This wall closes the front of a gantry's lifting tower and carries the lift drive. Positions are from the middle of its foot, seen from outside. The drive's axis is 11.8 mm left and 185 mm up. Its pinion, 67.7 mm across the tips, reaches through the wall and may shift 5 mm sideways while it is set. The drive's 20 mm mounting plate has six M8 slots: three abreast at 42 mm, in two rows 68 mm above and below the axis. The peak lifting force is 8.5 kN, with 3.3 kN sideways, 3 kN along the axis and 270 N m about it. The side walls, 15 mm thick and 315 mm high, stand 88 to 103 mm either side. Each has four M6 threads along the middle of its edge, 35, 118, 201 and 284 mm up. The wall stands on a 19 mm deck, whose two M6 screws come up 60 mm either side, in the middle of the wall's thickness. Inside, two stop blocks sit 10 mm left, at heights of 50 and 274 mm, each with two M6 threads side by side, 30 mm apart. An oil fitting with an M8 thread goes in 2 mm right and 80 mm up, and the hollow M8 stem of an oiling brush screws into the same hole from inside. Volume: 40 a year.

The wall has to hold the drive's screws and let the pinion through. I mill it from 15 mm aluminium plate, 206 mm wide to cover both side walls.

The pinion's opening is a slot, 82 mm wide and 72 mm high. That leaves 7 mm on each side for the 5 mm shift, and 2 mm above and below.

The drive's six M8 threads and a seventh, for the oil fitting, go right through. M8 × 35 screws with washers pass the 20 mm plate and take 13 mm of thread. Lift, sideways force and torque together load the worst screw with about 2.0 kN along the wall. At 16 kN of preload, less a 0.5 kN share of the axial force, and 0.15 friction the screws hold 2.3 kN each on average. The overhung pinion also tips the plate, which shifts clamping force from one side of it to the other.

Eight counterbored M6 holes fasten the side walls, and four more the stop blocks. Two M6 threads in the foot take screws from the deck.

CAD program (OpenSCAD, mm):

```openscad
// Front wall, lying on its inner face: x runs right and y up from the middle of its foot, and z outward.

$fn = 96;
eps = 0.01;

PITCH = 1;  // M6
CLEARANCE = 6.6;
COUNTERBORE = 11;
SINK = 7;  // depth of a counterbore
BLIND = 15;  // depth of thread in blind holes
BLOCK_H = 30;
SEAT_T = 8;
MODULE = 2;
HELIX = 19.528;
TOOTH_PITCH = PI * MODULE / cos(HELIX);
FELT_TEETH = 17;

// Z: 110 mm servo of 1.5 kW with a brake, on a 115 mm two-stage reducer
LARGE_TEETH = 30;
LARGE_SLOTS = [[-68, 68], [-42, 0, 42]];  // along the rack and across it

RAM = 100;
TOWER_T = 15;
TOWER_H = 315;
TOWER_SCREWS = [35, 118, 201, 284];
TOWER_IN = RAM / 2 + SEAT_T + BLOCK_H;
TOWER_OUT = TOWER_IN + TOWER_T;
END_FOOT_SCREWS = [-60, 60];
Z_DRIVE_H = 185;
Z_FELT_H = 80;
Z_PINION_SLOT = [82, 72];
STRIKER_SCREWS = [-15, 15];
STRIKER_HEIGHTS = [50, 274];
Z_PITCH_LINE = 20;
Z_STOP_X = -10;

function pitch_radius(teeth) = teeth * TOOTH_PITCH / (2 * PI);

PINION_X = Z_PITCH_LINE - pitch_radius(LARGE_TEETH);
FELT_X = Z_PITCH_LINE - pitch_radius(FELT_TEETH);

WALL_HOLES = [for (x = [-1, 1] * (TOWER_IN + TOWER_T / 2), y = TOWER_SCREWS) [x, y]];
STRIKER_HOLES = [for (x = STRIKER_SCREWS, y = STRIKER_HEIGHTS) [Z_STOP_X + x, y]];
PLATE_HOLES = [for (along = LARGE_SLOTS[0], across = LARGE_SLOTS[1]) [PINION_X + across, Z_DRIVE_H - along]];

module drilled(places, d) {
    for (p = places)
        translate([p[0], p[1], -eps])
            cylinder(d = d, h = TOWER_T + 2 * eps);
}

module counterbored(places) {
    drilled(places, CLEARANCE);
    for (p = places)
        translate([p[0], p[1], TOWER_T - SINK])
            cylinder(d = COUNTERBORE, h = SINK + eps);
}

// Blind M6 threads in the foot, with the drill two pitches deeper
module foot_holes() {
    for (x = END_FOOT_SCREWS)
        translate([x, -eps, TOWER_T / 2])
            rotate([-90, 0, 0]) {
                cylinder(d = 6, h = BLIND + eps);
                cylinder(d = 6 - PITCH, h = BLIND + 2 * PITCH + eps);
            }
}

module pinion_slot() {
    translate([PINION_X, Z_DRIVE_H, -eps])
        linear_extrude(TOWER_T + 2 * eps)
            hull()
                for (side = [-1, 1])
                    translate([side * (Z_PINION_SLOT[0] - Z_PINION_SLOT[1]) / 2, 0])
                        circle(d = Z_PINION_SLOT[1]);
}

difference() {
    translate([-TOWER_OUT, 0, 0])
        cube([2 * TOWER_OUT, TOWER_H, TOWER_T]);
    counterbored(concat(WALL_HOLES, STRIKER_HOLES));
    foot_holes();
    pinion_slot();
    drilled(concat(PLATE_HOLES, [[FELT_X, Z_FELT_H]]), 8);
}
```
